Two of these arms form the inner pair of a scissor lift that raises a 30 kg tote, swinging from 6° to 54° above level. Each has three pivots in line, 270 mm apart: at the low end a plain bush, 14 mm outside, on the carriage's pin; in the middle a 12 mm pin shank that goes on into a cross bar; at the high end a pin with a 9 mm pilot, clamped by a screw. The space between cross bar and outer arm is 13 mm wide, and when folded the deck's underside lies 50 mm above the middle pivot; if the deck jams at full height, the drive can press 4.13 kN straight down on the high end. The yearly need is 200, for dry indoor use.

The jam decides the section, not the tote. At 54° the high end's lever is 270 × cos 54° = 159 mm, so the middle sees 4.13 kN × 159 mm = 656 N m, just where the 12 mm hole weakens it.

A plain bar, 26 high and 10 thick, would reach about 650 MPa there in bending alone. So the arm keeps 26 mm at its ends, and its back rises to 54 mm over the middle pivot. The bending stress falls to about 207 MPa. The load also presses 4.13 kN × sin 54° = 3.34 kN along the arm, on the pivots' line, 18 mm below the centroid of the crowned section; that adds 27 MPa at the lower edge. The sum is about 234 MPa, against a yield of 276 for 6061-T6. The crown stands 41 mm above the pivot, under the folded deck.

The outline is cut by laser from 10 mm plate. The three eyes are then drilled and reamed in one jig, because unequal spacing between the two arms would twist the deck. Chamfers of 0.4 mm at both mouths guide the bush and pins in.

The model, in OpenSCAD:

```openscad
// Inner arm.

$fn = 96;

SIDES = [-1, 1];  // left and right, or front and rear
LEAD_IN = 0.4;
ARM_L = 540;
ARM_H = 26;
ARM_T = 10;
// the back rises over the centre pin: the arms bear the drive's whole peak at any height
ARM_CROWN = 42;
ARM_CROWN_L = 350;
ARM_CROWN_R = 100;
PILOT_BORE = 9;
BUSH_D = 14;
SHANK_BORE = 12;

eps = 0.01;

bores = [PILOT_BORE, SHANK_BORE, BUSH_D];
eyes = [-ARM_L / 2, 0, ARM_L / 2];

// A bore through the arm, with chamfers at both mouths.
module eye(d) {
    cylinder(d = d, h = ARM_T + 2 * eps, center = true);
    for (way = SIDES)
        mirror([0, 0, way < 0 ? 1 : 0])
            translate([0, 0, ARM_T / 2 - LEAD_IN])
                cylinder(r1 = d / 2, r2 = d / 2 + LEAD_IN + eps, h = LEAD_IN + eps);
}

module slot(length, height) {
    hull()
        for (side = SIDES)
            translate([side * length / 2, 0])
                circle(d = height);
}

// The raised back, with its peak rounded.
module crown() {
    slope = atan2(ARM_CROWN - ARM_H / 2, ARM_CROWN_L / 2);
    centre_y = ARM_CROWN - ARM_CROWN_R / cos(slope);
    steps = 24;
    polygon(concat(
        [
            [-ARM_CROWN_L / 2, ARM_H / 2],
            [-ARM_CROWN_L / 2, 0],
            [ARM_CROWN_L / 2, 0],
            [ARM_CROWN_L / 2, ARM_H / 2]
        ],
        [
            for (i = [0 : steps])
                let (a = 90 - slope + 2 * slope * i / steps)
                    [ARM_CROWN_R * cos(a), centre_y + ARM_CROWN_R * sin(a)]
        ]
    ));
}

module arm() {
    difference() {
        linear_extrude(height = ARM_T, center = true)
            union() {
                slot(ARM_L, ARM_H);
                crown();
            }
        for (i = [0 : len(eyes) - 1])
            translate([eyes[i], 0, 0])
                eye(bores[i]);
    }
}

arm();
```
